Two posts hold the nose of a camera quadcopter open, one on each side of the camera.

- Each stands between a lower plate and a deck whose facing surfaces are 26.5 mm apart.
- An M2 × 6 screw enters each end. The lower one passes 1.5 mm of plate; the upper one passes 3 mm of deck and fitting.
- The screw holes in both plates are 2.2 mm.
- A printed camera cage slides down over the post, with a bore of 3.9 mm.
- Load: screw tension, and about 3 N from an action camera on the deck in a hard landing.
- Outdoor use, dry weather. The deck comes off for service.
- 600 a year.

The gap fixes the length at 26.5 mm, and the cage's bore limits the diameter. A 3.5 mm post leaves 0.2 mm all round for the cage to slide, and 0.75 mm of wall outside the M2 thread. The loads are small, so 6061-T6 bar is enough; it turns cleanly and is anodised for outdoor use.

The screws reach 4.5 mm into the lower end and 3 mm into the upper one. Both ends are threaded 6 mm deep, in holes drilled to 7.5 mm, so no screw bottoms and the post can go in either way up. The ends have a 0.2 mm chamfer, which guides the cage on. It leaves a seat of 3.1 mm diameter, wider than the plates' 2.2 mm holes.

CAD program (CadQuery, mm):

```python
"""Nose standoff."""

from math import radians, tan
import cadquery as cq

M2 = 2.0
M2_CORE = 1.6
FOOT_H, ARM_T, PLATE_T = 17.5, 3.0, 1.5
MAIN_Z = FOOT_H + ARM_T
BAY_Z, BAY_H = MAIN_Z + PLATE_T, 22.0
TOP_Z = BAY_Z + BAY_H
POST_D, POST_THREAD, POST_DRILLED = 3.5, 6.0, 7.5
LEAD_IN = 0.2


def turned(profile):
    """A solid of revolution about z from its half section (diameter, z)."""
    return (
        cq.Workplane("XZ")
        .polyline([(d / 2, z) for d, z in profile])
        .close()
        .revolve(360, (0, 0, 0), (0, 1, 0))
    )


length = TOP_Z - FOOT_H

point = M2_CORE / 2 / tan(radians(59))
tapped = turned([(0, 0), (M2, 0), (M2, POST_THREAD), (M2_CORE, POST_THREAD), (M2_CORE, POST_DRILLED), (0, POST_DRILLED + point)])

result = (
    cq.Workplane("XY")
    .circle(POST_D / 2)
    .extrude(length)
    .edges("%CIRCLE")
    .chamfer(LEAD_IN)
    .cut(tapped)
    .cut(tapped.rotate((0, 0, 0), (1, 0, 0), 180).translate((0, 0, length)))
)
```
